In a strut's top mount, this part holds a spherical bearing's outer ring (35 mm across, 12 mm wide) up against a shoulder in an aluminium housing, against a rebound pull of 7.7 kN. With the ring's lower face as datum, the housing's M38 x 1 thread reaches 5 mm down; below it the spring's upper seat turns round this part with a 36 mm bore from 5.7 to 13.5 mm down, widened to 36.5 mm between 7.5 and 11 mm for a 33 x 2 mm O-ring that must keep out water and hold the seat up when the spring is off. Through the middle pass a 24 mm spacer, from 2 to 5 mm down, and then a 22 mm rod, both tilting 8° about a point 6 mm above the datum; 1,500 are needed yearly.

The tilting rod sets the bore. At the nut's lower end, 19 mm from the tilt centre, the rod's side reaches 19 × tan 8° + 11 / cos 8° = 13.8 mm from the axis. A 29 mm bore leaves 0.7 mm, and the spacer clears it by 1.1 mm.

The M38 x 1 thread is 5 mm long with chamfered ends. At 7.7 kN it sees about 25 MPa in shear. Stainless 303 turns well and resists the water that reaches the joint.

Below the thread a 35.5 mm neck fits inside the turning seat. A groove 33 mm across and 2.5 mm wide holds the O-ring, which stands out far enough to snap behind the seat's 36 mm lip. The nut is 13 mm long and ends 0.5 mm short of the seat's floor. Four slots, 5 mm wide and 2 mm deep, take a peg spanner from below.

CAD program (FreeCAD, mm):

```python
"""Joint nut. Clamps the spherical bearing's ring against the housing's shoulder.

Z runs up from the nut's lower end; the ring's lower face, the brief's datum, is at z = 13.
Every ..._AT is a height along the strut, from the tip of its foot.
"""

import FreeCAD as App
import Part
from FreeCAD import Vector

EDGE = 0.3  # turned edges are broken by this
THRUST_AT, THRUST = 455, (40, 60, 13)  # thrust ball bearing 51108
JOINT_AT = 479
JOINT = (20, 35, 12)
JOINT_NUT_M = 38
JOINT_NUT_AT = 460
JOINT_NUT_D = 35.5
JOINT_NUT_BORE = 29
SLOTS = 4
SLOT_W = 5
SLOT_DEPTH = 2
HUB_RING_AT = 463
HUB_GLAND = 33
HUB_GLAND_W = 2.5
ROOF_AT, JOINT_FOOT = THRUST_AT + THRUST[2], JOINT_AT - JOINT[2] / 2

thread, top = ROOF_AT - JOINT_NUT_AT, JOINT_FOOT - JOINT_NUT_AT

piece = Part.makeCylinder(JOINT_NUT_D / 2, thread)
piece = piece.fuse(Part.makeCylinder(JOINT_NUT_M / 2, top - thread, Vector(0, 0, thread)))
piece = piece.cut(Part.makeCylinder(JOINT_NUT_BORE / 2, top))

circles = [e for e in piece.Edges if isinstance(e.Curve, Part.Circle)]
lower = [e for e in circles if abs(e.Curve.Center.z) < 1e-6]
bore = [e for e in circles if abs(e.Curve.Radius - JOINT_NUT_BORE / 2) < 1e-6]
upper_bore = [e for e in bore if abs(e.Curve.Center.z - top) < 1e-6]
piece = piece.makeChamfer(EDGE, lower + upper_bore)

circles = [e for e in piece.Edges if isinstance(e.Curve, Part.Circle)]
rim = [e for e in circles if abs(e.Curve.Radius - JOINT_NUT_M / 2) < 1e-6]
piece = piece.makeChamfer(0.6, rim)

groove_at = Vector(0, 0, HUB_RING_AT - JOINT_NUT_AT)
groove = Part.makeCylinder(JOINT_NUT_D / 2, HUB_GLAND_W, groove_at).cut(
    Part.makeCylinder(HUB_GLAND / 2, HUB_GLAND_W, groove_at)
)

# for a peg spanner
slot = Part.makeBox(10, SLOT_W, SLOT_DEPTH, Vector(JOINT_NUT_D / 2 - 5, -SLOT_W / 2, 0))
slots = [slot.rotated(Vector(0, 0, 0), Vector(0, 0, 1), i * 360 / SLOTS) for i in range(SLOTS)]

result = piece.cut(groove).cut(slots)
Part.show(result)
```
